A motor pinion turns the robot's door by 88 degrees, clockwise from above as it opens. Design the gear segment on the door's side.

Use the door's axis and the top face of its carrier plate as datum, bearings counted anticlockwise with the door shut. The pinion is brass, module 1.5, 18 teeth, 20 degrees, 8 wide from −1 to 7 up, with its centre at radius 132, bearing 225. It brings at most 0.37 N m. The motor's worm locks, so the teeth also hold the door when a guest pushes at the edge of its leaf, 198 from the axis. The plate, 3 mm aluminium, has M4 threads at radius 101, bearings 232, 269 and 306, and reamed 3 mm holes at the same radius, bearings 242 and 296. A fixed bridge passes 10 above the plate.

It must run quietly beside guests, without grease that could drip into the bin. Some play between the teeth is fine. 1,500 a year.

Quiet and dry against brass suggests acetal, and moulding gives the teeth without cutting.

The centre distance fixes the gear: 2 x 132 / 1.5 − 18 = 158 teeth on a full circle, pitch radius 118.5. The door needs 88 / 360 x 158 = 39 of them. The segment has 45, so about three stay in reserve at each end.

At the motor's limit the tooth force is 0.37 / 0.0135 = 27 N. On 7 mm of face that is about 6 MPa at the root, little for acetal. A hand loads the locked teeth more: 100 N at the leaf's edge gives 100 x 198 / 118.5 = 167 N and about 37 MPa, still below acetal's yield of some 65 MPa. The teeth are thinned for backlash, which leaves room for moulding scatter and swelling.

Only the toothed rim is 7 high; the web inside it is 3, which keeps the moulding even and sinks the screw heads. Two 2.9 mm pegs in the reamed holes set the segment's place, because the 4.5 mm screw holes have play. The pegs are 2.5 long and stay within the plate. They stand 2 x 101 x sin 27° = 91.7 apart. If both were round, their play would allow an error of 0.1 in that distance, while acetal scatters by about 0.2%, or 0.18. So the peg at bearing 296 is oval: 2 along the line to the other peg and 2.9 across it, with round ends of radius 1. Flats on a round peg would gain little, because their corners soon meet the hole. The oval's ends have their centres 0.45 from its middle, and the hole's radius is 0.5 larger than theirs, so it can shift by sqrt(0.5² − 0.45²) = 0.22 along the line. With the round peg's 0.05 that allows an error of 0.27.

CAD program (CadQuery, mm):

```python
"""Door sector."""

from math import acos, cos, degrees, pi, radians, sin, tan
import cadquery as cq

WALL = 3  # height of the web
BREAK = 0.5
CLEAR = {2: 2.4, 3: 3.4, 3.5: 4, 4: 4.5, 5: 5.5, 6: 6.6}  # screw: clearance hole
PILOT_L = 2.5
MODULE = 1.5
SECTOR_TEETH = 158
BACKLASH = 0.4
PINION_BEARING = 225
SECTOR_IN = 93
SECTOR_W = 7
SECTOR_SPAN = [PINION_BEARING + teeth * 360 / SECTOR_TEETH for teeth in (-3, 42)]
SECTOR_SCREW_R, SECTOR_SCREWS, SECTOR_PEGS, PEG_D = 101, (232, 269, 306), (242, 296), 3
OVAL_PEG_W = 2  # the second peg's width along the line to the first


def polar(r, angle):
    return r * cos(radians(angle)), r * sin(radians(angle))


SECTOR_BOLTS = [polar(SECTOR_SCREW_R, a) for a in SECTOR_SCREWS]
PEGS = [polar(SECTOR_SCREW_R, a) for a in SECTOR_PEGS]


def toothed_edge(teeth, first, count):
    """Involute teeth, each flank as one arc; the run begins and ends in the middle of a gap."""
    pitch_r, step = MODULE * teeth / 2, 360 / teeth
    base_r, root_r, tip_r = pitch_r * cos(radians(20)), pitch_r - 1.25 * MODULE, pitch_r + MODULE

    def half(r):
        a = acos(min(1, base_r / r))
        return degrees((pi * MODULE / 2 - BACKLASH / 2) / (2 * pitch_r) + tan(radians(20)) - radians(20) - tan(a) + a)

    edge = cq.Workplane("XY").moveTo(*polar(root_r, first))
    for k in range(count):
        middle = first + (k + 0.5) * step
        edge = (
            edge.lineTo(*polar(root_r, middle - half(root_r)))
            .threePointArc(polar(pitch_r, middle - half(pitch_r)), polar(tip_r, middle - half(tip_r)))
            .lineTo(*polar(tip_r, middle + half(tip_r)))
            .threePointArc(polar(pitch_r, middle + half(pitch_r)), polar(root_r, middle + half(root_r)))
            .lineTo(*polar(root_r, middle + step / 2))
        )
    return edge


a0, a1 = SECTOR_SPAN
root_r = MODULE * (SECTOR_TEETH / 2 - 1.25)

sector = (
    toothed_edge(SECTOR_TEETH, a0, round((a1 - a0) * SECTOR_TEETH / 360))
    .lineTo(*polar(SECTOR_IN, a1))
    .threePointArc(polar(SECTOR_IN, (a0 + a1) / 2), polar(SECTOR_IN, a0))
    .close()
    .pushPoints(SECTOR_BOLTS)
    .circle(CLEAR[4] / 2)
    .extrude(SECTOR_W)
)

# a thin web inside the rim
sector = sector.cut(
    cq.Workplane(obj=cq.Solid.makeCone(root_r - 3, root_r - 2.8, SECTOR_W, pnt=cq.Vector(0, 0, WALL)))
)

round_peg = (
    cq.Workplane("XY")
    .center(*PEGS[0])
    .circle(PEG_D / 2 - 0.05)
    .extrude(-PILOT_L)
    .faces("<Z")
    .chamfer(BREAK)
)

# the second peg is oval, which leaves room for the moulding's scatter
oval_peg = (
    cq.Workplane("XY")
    .center(*PEGS[1])
    .slot2D(PEG_D - 0.1, OVAL_PEG_W, sum(SECTOR_PEGS) / 2)
    .extrude(-PILOT_L)
    .faces("<Z")
    .chamfer(BREAK)
)

result = sector.union(round_peg).union(oval_peg)
```
